Design the link between a robot arm's shoulder and elbow. Datum: shoulder axis, Y left, Z up.

The shoulder's cheeks stand at Y ±62, 58 mm in radius. A 110 mm reducer drives the link from the left: output face at Y 24, twelve M4 on 102 mm, with a 47 × 7 mm bearing behind. A 65 × 7 mm bearing and the wiring enter from Y -60.5.

The elbow axis is at Z 250, the elbow's sides at Y 70 and -65.5. Its drive cap needs a 46 mm bore, a face at Y 76 and sixteen M3 on 54 mm; its trunnion a 53 mm bore, a face at Y -73 and six M4 on 61 mm. A 40 mm square motor hangs inward from Y 76 at Z 90.

The forearm, 66 mm in radius, dips 51° in front and 45° behind. Just past each end, one of the elbow's two stop screws, 58 mm from its axis with heads from Y 61 to 69, has to meet a lug on the link. The link itself swings from upright 160° forward and 65° back. Shoulder torque peaks at 127 N m. Yearly need: 1,000.

The link has to be hollow for the motor and wiring, stiff, and forked at the top. At 1,000 a year that suits a sand casting in A356, made between two side cores, milled from both sides and painted. From solid it would start as a 19 kg block.

The lower end is a drum 121 mm long, which leaves 1.5 mm to each cheek. The 110 mm reducer seat leaves only a 3 mm wall in the 116 mm drum, so the torque passes through the face screws: 127 / 0.051 / 12 = 208 N each, carried by friction.

Above the shoulder the link widens to Y ±85. The fork's inner faces are at Y 71.5 and -67, 1.5 mm off the elbow. Between them a saddle crests at Z 130 and falls away at 53° in front and 46° behind, steeper than the forearm's dip. The cheeks are open trays on the outside, where the drive and wiring are reached.

CAD program (CadQuery, mm):

```python
"""Upper arm."""

import math
import cadquery as cq

UPPER_ARM = 250
J3_AT = (0, UPPER_ARM)
FRONT, BACK, LEFT, RIGHT, UP, DOWN = (1, 0, 0), (-1, 0, 0), (0, 1, 0), (0, -1, 0), (0, 0, 1), (0, 0, -1)
DRAFT, LEAD_IN, FIT = 1.2, 0.5, 0.03
PITCH = {4: 0.7, 8: 1.25}
TAP_DRILL = {4: 3.3, 8: 6.8}
CLEAR = {3: 3.4}
DRILL_POINT = 0.3  # of the diameter
BEARINGS = {"6807": (35, 47, 7), "6810": (50, 65, 7)}
SEAT_PLAY = 0.01
HAT25 = {"od": 110, "length": 37, "pcd": 102, "m": 4, "bearing": "6807", "floor": 8.5}
HAT17 = {"m": 3, "ring": 60, "ring_pcd": 54, "pilot": 46, "web": 5}
RIM_SCREWS = 12
RING_SCREWS = 16
INNER_SEAT = 6
CAP_DOWEL = 3
J2_FACE = 61
J3_FACE = 71
J3_STAGE = {"small": 32, "large": 44, "teeth": 145}
J3_MOTOR_ANGLE = 269.5  # from the joint's axis
BELT_PITCH = 3
J3_EARS = [(-27.5, 0), (0, 27.5), (27.5, 0)]
LUG_STOCK = 1.5
EAR_BED = 18
THREAD_BOSS_D = 9
THREAD_BOSS_L = 11
CHEEK_OUT = 85
RIM_W = 4.5
WALL = 5
BOSS_R = 5.5
TRUNNION_D = 70
TRUNNION_PCD = 61
TRUNNION_WEB = 6
DRUM_R, DRUM_END, TRUNK_HALF, POD_BLEND = 58, 60.5, 59.5, 3
FORK_LOBES = [(24, 98, 25), (445, 185, -400), (*J3_AT, 49), (-445, 185, -400), (-24, 98, 25)]
POD_LOBES = [(13, 87, 25), *FORK_LOBES, (-13, 87, 25)]  # the bevelled corners clear the shoulder's cheeks at the ends of J2's range
ARM_LOBES = [(0, 0, DRUM_R), (349, 88, -300), *FORK_LOBES, (-349, 88, -300)]
ARM_SCREWS = [(x, z) for x in (-42, 42) for z in (130, UPPER_ARM)]
FORK_LEFT, FORK_RIGHT, FORK_STRAIGHT = 71.5, -67, 205
SADDLE_Z, SADDLE_CROWN, SADDLE_FRONT, SADDLE_REAR = 130, 6, 1.34, 1.02  # crest, its rounding, and the slope to each side
J2_STOP_THREADS = [(-39.5, 64), (39.5, 64)]
ARM_FRONT_THREADS, ARM_REAR_THREADS = [(48.8, -75, 106.5), (48.8, 75, 106.5)], [(-46.7, -76, 222), (-47.2, -76, 140)]
HUB_R = 49
BRACKET_HOLES = (22, 32)
ARM_TIE = ((10, 146), 120)
ARM_TIE_Y = -77


def polar(r, angle, at=(0, 0)):
    return at[0] + r * math.cos(math.radians(angle)), at[1] + r * math.sin(math.radians(angle))


def bolt_circle(d, count, at=(0, 0), start=None):
    start = 180 / count if start is None else start
    return [polar(d / 2, start + 360 * k / count, at) for k in range(count)]


def at_y(y, points):
    return [(x, y, z) for x, z in points]


def across(y):
    """A workplane across the arm, from which extrusions run to the right (-y)."""
    return cq.Workplane("XZ", origin=(0, y, 0))


def tangent_normals(lobes):
    """The directions in which the common tangents of successive lobes face."""
    return [math.degrees(math.atan2(b[1] - a[1], b[0] - a[0]) - math.acos((a[2] - b[2]) / math.dist(a[:2], b[:2])))
            for a, b in zip(lobes, lobes[1:] + lobes[:1])]


def lobed(sketch, lobes, inset=0):
    """Draws the outline that runs round the lobes, counter-clockwise, on their common tangents."""
    lobes = [(x, y, r - inset) for x, y, r in lobes]
    normals = tangent_normals(lobes)
    for k, (x, y, r) in enumerate(lobes):
        start, end = normals[k - 1], normals[k]
        turn = (end - start) % 360 if r > 0 else -((start - end) % 360)
        first, middle, last = (polar(r, a, (x, y)) for a in (start, start + turn / 2, end))
        sketch = sketch.lineTo(*first) if k else sketch.moveTo(*first)
        sketch = sketch.threePointArc(middle, last)
    return sketch.close()


def slot(sketch, a, b, width):
    return lobed(sketch, [(*a, width / 2), (*b, width / 2)])


def centre_distance(stage):
    """Between the pulleys, from the belt's pitch length."""
    free = (stage["teeth"] - (stage["small"] + stage["large"]) / 2) * BELT_PITCH
    step = (stage["large"] - stage["small"]) * BELT_PITCH / math.pi
    return (free + math.sqrt(free ** 2 - 2 * step ** 2)) / 4


J3_MOTOR_AT = polar(centre_distance(J3_STAGE), J3_MOTOR_ANGLE, J3_AT)
J3_EARS_AT = [(J3_MOTOR_AT[0] + du, J3_MOTOR_AT[1] + dv) for du, dv in J3_EARS]
TIE_SCREWS = [polar(r, ARM_TIE[1], ARM_TIE[0]) for r in BRACKET_HOLES]


def creases(part, keep, least=8):
    """The edges at which two faces meet at an angle."""
    all_faces = part.faces().vals()

    def is_crease(edge):
        middle = edge.positionAt(0.5)
        if not keep(middle):
            return False
        faces = [face for face in all_faces if any(edge.isSame(other) for other in face.Edges())]
        if len(faces) != 2:
            return False
        return math.degrees(faces[0].normalAt(middle).getAngle(faces[1].normalAt(middle))) > least

    return part.edges().filter(is_crease)


class Holes:
    def __init__(self, name, kind, d, depth, way, points, above=0):
        self.name, self.kind, self.d, self.depth = name, kind, d, depth
        self.way, self.points, self.above = way, points, above


def drilled_depth(holes):
    return holes.depth + {"tap": 1.6 * PITCH.get(holes.d, 0), "ream": 0.7}.get(holes.kind, 0)


def drill_size(holes):
    return TAP_DRILL[holes.d] if holes.kind == "tap" else round(holes.d - 0.1, 1) if holes.kind == "ream" else holes.d


def hole_profile(holes):
    d, depth, core, deep = holes.d, holes.depth, drill_size(holes), drilled_depth(holes)
    if holes.kind == "seat":
        return [(0, 0), (d + 2 * LEAD_IN, 0), (d, -LEAD_IN), (d, -depth), (0, -depth)]
    wall = [(0, holes.above), (d, holes.above), (d, -(depth if holes.kind == "tap" else deep))]
    if holes.kind == "sink":
        return wall + [(0, -depth)]
    return wall + [(core, -depth), (core, -deep)] * (holes.kind == "tap") + [(0, -deep - DRILL_POINT * core)]


def bore(part, table):
    tools = []
    for holes in table:
        profile = [(d / 2, z) for d, z in hole_profile(holes)]
        tool = cq.Workplane("XZ").polyline(profile).close().revolve(360, (0, 0, 0), (0, 1, 0)).val()
        tools += [tool.moved(cq.Location(cq.Plane(origin=point, normal=holes.way))) for point in holes.points]
    return cq.Workplane(obj=part.val().cut(*tools).clean())


def bearing_seat(size):
    return BEARINGS[size][1] + SEAT_PLAY


def driven_holes(hat, face, mouth):
    """Where a hollow reducer's outer ring and inner bearing sit in the link that it drives."""
    floor = face - hat["length"]
    return [Holes("reducer seat", "seat", hat["od"], mouth - floor, LEFT, at_y(mouth, [(0, 0)])),
            Holes("input bearing seat", "seat", bearing_seat(hat["bearing"]), INNER_SEAT, LEFT, at_y(floor, [(0, 0)])),
            Holes("reducer threads", "tap", hat["m"], 2.5 * hat["m"] + 1, LEFT, at_y(floor, bolt_circle(hat["pcd"], RIM_SCREWS))),
            Holes("bearing relief", "sink", BEARINGS[hat["bearing"]][1] - 5, 3, LEFT, at_y(floor - INNER_SEAT, [(0, 0)]))]


def cheek_holes(hat, centre, left, right, screws):
    """A fork's two cheeks: the input cap on the left, the trunnion on the right, and the covers' threads."""
    cap_y, trunnion_y, through = left + hat["web"], right - TRUNNION_WEB, hat["web"] + 3
    return [Holes("cap face", "sink", hat["ring"] + 1, CHEEK_OUT - cap_y, LEFT, at_y(CHEEK_OUT, [centre])),
            Holes("cap bore", "seat", hat["pilot"], through, LEFT, at_y(cap_y, [centre])),
            Holes("cap screw holes", "drill", CLEAR[hat["m"]], through, LEFT, at_y(cap_y, bolt_circle(hat["ring_pcd"], RING_SCREWS, centre))),
            Holes("dowel hole", "ream", CAP_DOWEL + FIT, through, LEFT, at_y(cap_y, [polar(hat["ring_pcd"] / 2, 0, centre)])),
            Holes("cover threads", "tap", 4, 8, LEFT, at_y(CHEEK_OUT, screws)),
            Holes("trunnion face", "sink", TRUNNION_D + 1, CHEEK_OUT + trunnion_y, RIGHT, at_y(-CHEEK_OUT, [centre])),
            Holes("trunnion bore", "seat", BEARINGS["6810"][0] + 3, TRUNNION_WEB + 1, RIGHT, at_y(trunnion_y, [centre])),
            Holes("trunnion threads", "tap", 4, TRUNNION_WEB + 2, RIGHT, at_y(trunnion_y, bolt_circle(TRUNNION_PCD, 6, centre, 0))),
            Holes("cover threads", "tap", 4, 8, RIGHT, at_y(-CHEEK_OUT, screws))]


def tray():
    """The opening in the cheeks: inside their rims and clear of the covers' bosses."""
    end = CHEEK_OUT + 5
    opening = lobed(across(end), POD_LOBES, RIM_W).extrude(2 * end)
    lean = tangent_normals(POD_LOBES)[1]
    # round-ended strips from the screws out through the nearest edge
    for point, angle in zip(ARM_SCREWS, (180 - lean, 180, lean, 0)):
        opening = opening.cut(slot(across(end), point, polar(14, angle, point), 2 * BOSS_R).extrude(2 * end))
    return opening


def support_holes(y):
    """The seat of the bearing that runs on a trunnion."""
    _, outside, width = BEARINGS["6810"]
    return [Holes("support bearing seat", "seat", bearing_seat("6810"), width, RIGHT, [(0, y, 0)]),
            Holes("harness way", "sink", outside - 5, 8, RIGHT, [(0, y + width, 0)])]


J3_PLATE_Y = J3_FACE + HAT17["web"]
ARM_HOLES = [
    *driven_holes(HAT25, J2_FACE, DRUM_END), *support_holes(-DRUM_END),
    *cheek_holes(HAT17, J3_AT, J3_FACE, FORK_RIGHT, ARM_SCREWS),
    Holes("motor plate faces", "sink", EAR_BED, 4, LEFT, at_y(J3_PLATE_Y + 4, J3_EARS_AT)),
    Holes("motor plate threads", "tap", 4, 8, LEFT, at_y(J3_PLATE_Y, J3_EARS_AT)),
    Holes("stop faces", "sink", 12, 0.3, LEFT, at_y(TRUNK_HALF, J2_STOP_THREADS), 3),
    Holes("stop threads", "tap", 8, 10, LEFT, at_y(TRUNK_HALF, J2_STOP_THREADS), 2),
    Holes("zero notch", "sink", 4, 5, RIGHT, [(DRUM_R + 0.7, -DRUM_END, 0)]),
    Holes("bracket threads", "tap", 4, 6, RIGHT, at_y(ARM_TIE_Y, TIE_SCREWS)),
    Holes("J3 zero notch", "sink", 4, CHEEK_OUT + FORK_RIGHT, RIGHT, at_y(-CHEEK_OUT, [(HUB_R + 1, UPPER_ARM)])),
    Holes("accessory threads", "tap", 4, 7, FRONT, ARM_FRONT_THREADS, 1),
    Holes("accessory threads", "tap", 4, 7, BACK, ARM_REAR_THREADS, 1)]


def fork_gap(wall=0):
    """The saddle between the upper arm's cheeks, into which elbow and forearm swing."""
    middle, sections = (FORK_LEFT + FORK_RIGHT) / 2, []
    for x in range(-54, 55, 6):
        drop = (math.hypot(x, SADDLE_CROWN) - SADDLE_CROWN) * (SADDLE_FRONT if x > 0 else SADDLE_REAR)
        lowest, fullness = SADDLE_Z - drop, 1.7 + 1.7 * math.exp(-drop / 42)
        half, deep = (FORK_LEFT - FORK_RIGHT) / 2 + wall + 0.025 * abs(x), FORK_STRAIGHT - lowest + 1.1 * wall
        points = []
        for k in range(13):
            c, s = polar(1, 15 * k)
            r = (abs(c) ** fullness + abs(s) ** fullness) ** (-1 / fullness)
            points.append(cq.Vector(x, middle + half * r * c, FORK_STRAIGHT - deep * r * s))
        ends = [cq.Vector(way) * (deep * math.pi / 12) for way in (DOWN, UP)]
        rise = cq.Vector(0, 0, 110)
        rim = [points[-1], points[-1] + rise, points[0] + rise, points[0]]
        curve = cq.Edge.makeSpline(points, tangents=ends, parameters=[float(k) for k in range(13)], scale=False)
        sections.append(cq.Wire.assembleEdges([curve, *(cq.Edge.makeLine(a, b) for a, b in zip(rim, rim[1:]))]))
    return cq.Solid.makeLoft(sections)


def arm_skin():
    skin = (
        across(TRUNK_HALF).moveTo(0, 120).rect(180, 420).extrude(2 * TRUNK_HALF)
        .union(lobed(across(CHEEK_OUT), POD_LOBES).extrude(2 * CHEEK_OUT))
        .edges(cq.selectors.BoxSelector((-70, -TRUNK_HALF - 1, 0), (70, TRUNK_HALF + 1, 310)))
        .fillet(POD_BLEND)  # pods into the trunk
        .intersect(lobed(across(100), ARM_LOBES).extrude(200))
    )
    skin = creases(skin, lambda p: TRUNK_HALF - 1 < abs(p.y) < TRUNK_HALF + POD_BLEND).fillet(3)

    gap = fork_gap()
    gap_shell = gap.Shells()[0]
    skin = skin.cut(gap)
    skin = creases(skin, lambda p: gap_shell.distance(cq.Vertex.makeVertex(*p.toTuple())) < 0.01, 20).fillet(3)

    # the J3 stop screws meet this lug
    outline = cq.Sketch().rect(14, 48.5).vertices().fillet(2)
    lug = cq.Workplane("YZ", origin=(0, 69, 174.25)).placeSketch(outline)
    lug_front = lug.extrude(9, taper=DRAFT)
    lug_rear = lug.extrude(11, taper=DRAFT).mirror("YZ", (0, 0, 0))
    return (
        skin
        .union(across(DRUM_END).circle(DRUM_R - 0.2).extrude(2 * DRUM_END))
        .union(across(J3_FACE + 4).moveTo(*J3_AT).circle(HAT17["ring"] / 2 + 1).extrude(4))
        .union(lug_front.union(lug_rear))
    )


def arm_room():
    floor, inside = J2_FACE - HAT25["length"] - HAT25["floor"], TRUNK_HALF - WALL
    web_top = J3_PLATE_Y + 2
    motor_web = (
        across(web_top).moveTo(0, 88).rect(120, 76).extrude(web_top - 70)
        .cut(across(web_top).moveTo(*J3_MOTOR_AT).rect(45, 45).extrude(web_top - 70).edges("|Y").fillet(4))
    )
    room = (
        lobed(across(inside), ARM_LOBES, RIM_W).extrude(2 * inside)
        .cut(across(60).moveTo(0, 221).rect(120, 198).extrude(120))
        .union(tray())
        .cut(across(DRUM_END).circle(DRUM_R + 1.5).extrude(DRUM_END - floor + 7))  # wall and floor of the reducer's recess
        .union(across(floor).circle(46).extrude(8))
        .cut(across(-DRUM_END + 10).circle(38).extrude(10))  # hub of the support bearing
        .cut(motor_web)
    )
    for point in J2_STOP_THREADS:
        room = room.cut(slot(across(TRUNK_HALF), point, (point[0] * 1.3, point[1]), 15).extrude(TRUNK_HALF - 42))
    # lug of the cable bracket
    room = room.cut(slot(across(FORK_RIGHT + 2), *TIE_SCREWS, 10).extrude(FORK_RIGHT + 2 - ARM_TIE_Y + LUG_STOCK))
    for x, y, z in ARM_FRONT_THREADS + ARM_REAR_THREADS:
        boss = cq.Workplane("YZ", origin=(x, y, z)).circle(THREAD_BOSS_D / 2).extrude(-math.copysign(THREAD_BOSS_L, x))
        room = room.cut(boss)
    return room.cut(fork_gap(6.5))


arm = (
    arm_skin()
    .cut(arm_room())
    .cut(slot(across(ARM_TIE_Y), *TIE_SCREWS, 12).extrude(2))
)

result = bore(arm, ARM_HOLES)
```
